A delivery robot watches for table edges with a camera behind windows in its nose. This part holds the camera at its angle.
- Datum: floor under the drive axle's middle, y rearward.
- It stands on a steel deck whose top is at z = 188, with M4 threads at (±25, -179), reached from above.
- The camera is 108 x 20 x 20 mm and weighs 70 g. Its flat underside has two M3 threads 50 mm apart, centred at (0, -227.7, 215.0).
- It looks forward and 38 degrees upward. The angle must hold while driving.
- The camera is screwed on at the bench, before the unit goes on the deck.
- Dry interior. 3,000 a year.

A level deck and a seat tilted by 38 degrees can be joined by a strip with a single bend, so the only angle to control is that of one press stroke. Zinc-plated DC01 sheet, laser-cut, does this without a tool of its own.

The strip is 2 mm thick and 66 mm wide, 8 mm beyond the screws at each side. The bend lies at y = -196, and the camera's screws sit 41 mm up the slope from there. Stiffness isn't critical: 0.7 N at 41 mm bends the strip by about 0.002 mm.

All four holes have plain clearance: 4.5 mm for the deck, 3.4 mm for the camera. The M3 screws enter from below the slope, which is open at the bench. The M4 heads stay within a driver's reach behind the camera.

CAD program (CadQuery, mm):

```python
"""Depth camera bracket."""

import math
import cadquery as cq

CLEAR = {3: 3.4, 4: 4.5, 5: 5.5, 6: 6.6, 8: 9}  # ISO 273 clearance holes
NOSE_TILT = 38  # the skin faces upward by this angle at the windows
DECK_Z, DECK_T = 184, 4
DECK_TOP = DECK_Z + DECK_T
THIN = 2  # sheet thickness
DEPTH_BEND_Y = -196
DEPTH_REACH = 41
DEPTH_BOLTS = 50
DEPTH_FOOT_Y = -179

tilt = math.radians(NOSE_TILT)
slope = cq.Plane(
    origin=(0, DEPTH_BEND_Y, DECK_TOP + THIN / 2),
    xDir=(1, 0, 0),
    normal=(0, math.sin(tilt), math.cos(tilt)),
)
DEPTH_SEAT = cq.Plane(
    origin=slope.toWorldCoords((0, -DEPTH_REACH, THIN / 2)),
    xDir=(1, 0, 0),
    normal=slope.zDir,
)  # -y is the depth camera's view

DEPTH_HOLES = [(-DEPTH_BOLTS / 2, DEPTH_FOOT_Y), (DEPTH_BOLTS / 2, DEPTH_FOOT_Y)]

tip_top = DEPTH_SEAT.toWorldCoords((0, -8, 0))
tip_bottom = DEPTH_SEAT.toWorldCoords((0, -8, -THIN))
mitre = THIN / 2 * math.tan(tilt / 2)
inside = (DEPTH_BEND_Y + mitre, DECK_TOP + THIN)
outside = (DEPTH_BEND_Y - mitre, DECK_TOP)

# the bent sheet, with inside radius THIN
bracket = (
    cq.Workplane("YZ")
    .polyline([
        (DEPTH_FOOT_Y + 8, DECK_TOP),
        (DEPTH_FOOT_Y + 8, DECK_TOP + THIN),
        inside,
        (tip_top.y, tip_top.z),
        (tip_bottom.y, tip_bottom.z),
        outside,
    ])
    .close()
    .extrude(DEPTH_BOLTS / 2 + 8, both=True)
    .edges(cq.selectors.NearestToPointSelector((0, *inside)))
    .fillet(THIN)
    .edges(cq.selectors.NearestToPointSelector((0, *outside)))
    .fillet(2 * THIN)
)

foot_holes = (
    cq.Workplane("XY", origin=(0, 0, DECK_TOP - 5))
    .pushPoints(DEPTH_HOLES)
    .circle(CLEAR[4] / 2)
    .extrude(THIN + 10)
)
camera_holes = (
    cq.Workplane(DEPTH_SEAT)
    .pushPoints([(-DEPTH_BOLTS / 2, 0), (DEPTH_BOLTS / 2, 0)])
    .circle(CLEAR[3] / 2)
    .extrude(5, both=True)
)

result = bracket.cut(foot_holes).cut(camera_holes)
```
